Before a rock grinder starts, the arm presses it against the rock on two feet. Each foot first trips a switch, then must seat solidly, so that the switch does not carry the load.

With the front face of the supporting hoop as datum:
- The switch body is 6 mm in diameter and ends flush with the face, in a pad 10.5 mm across.
- Its plunger, 3.6 mm thick, stands 2 mm out when free and can be pushed in flush. An M3 stud, 3 mm long, continues from it.
- The grinder's withdrawn teeth stand 1.5 mm in front of the face. With the foot seated, the rock must still be 6 mm ahead of them.

Thrust peaks at 100 N, and on uneven rock one foot may take all of it. Feet wear, and should be replaceable with hand tools. Eight a year.

Seated, the foot has to reach 1.5 + 6 = 7.5 mm from the hoop, and that is its height.

Its base is also 7.5 mm across. It overlaps the 6 mm switch body by 0.75 mm all round and so lands on the hoop itself. If one foot takes 100 N, that ring sees about 6 MPa. The plunger is then flush and carries only its spring.

The front tapers at 45° to a 2.5 mm flat, which finds a definite point on rough rock.

An M3 thread, 3.8 mm deep, takes the whole 3 mm stud. Two flats, 6 mm apart, fit a spanner for replacement. They begin 2 mm above the base, so the seating ring stays complete.

I turn it from 303 stainless bar, which cuts and taps cleanly and needs no coating that rock would scrape off.

CAD program (CadQuery, mm):

```python
"""Contact tip. Trips its switch as it meets the rock, then seats on the hoop and takes the arm's preload, 6 ahead of the withdrawn teeth."""

import cadquery as cq

PITCH = {1.6: 0.35, 2: 0.4, 2.5: 0.45, 3: 0.5, 4: 0.7, 5: 0.8, 6: 1.0}


def tap(m, depth):
    """Blind tapped holes: the thread, and the core hole that runs on below it."""
    thread = cq.Workplane("XY").circle(m / 2).extrude(depth)
    core = cq.Workplane("XY").circle((m - PITCH[m]) / 2).extrude(depth + 2 * PITCH[m])
    return thread.union(core)


high = 7.5

p = (
    cq.Workplane("XZ")
    .polyline([(0, 0), (7.5 / 2, 0), (7.5 / 2, high - 2.5), (2.5 / 2, high), (0, high)])
    .close()
    .revolve(360, (0, 0, 0), (0, 1, 0))
)
p = p.cut(tap(3, 3.8))

flats = (
    cq.Workplane("XY", origin=(0, 0, 2))
    .pushPoints([(-4, 0), (4, 0)])
    .rect(2, 8)
    .extrude(high - 2)
)

result = p.cut(flats)
```
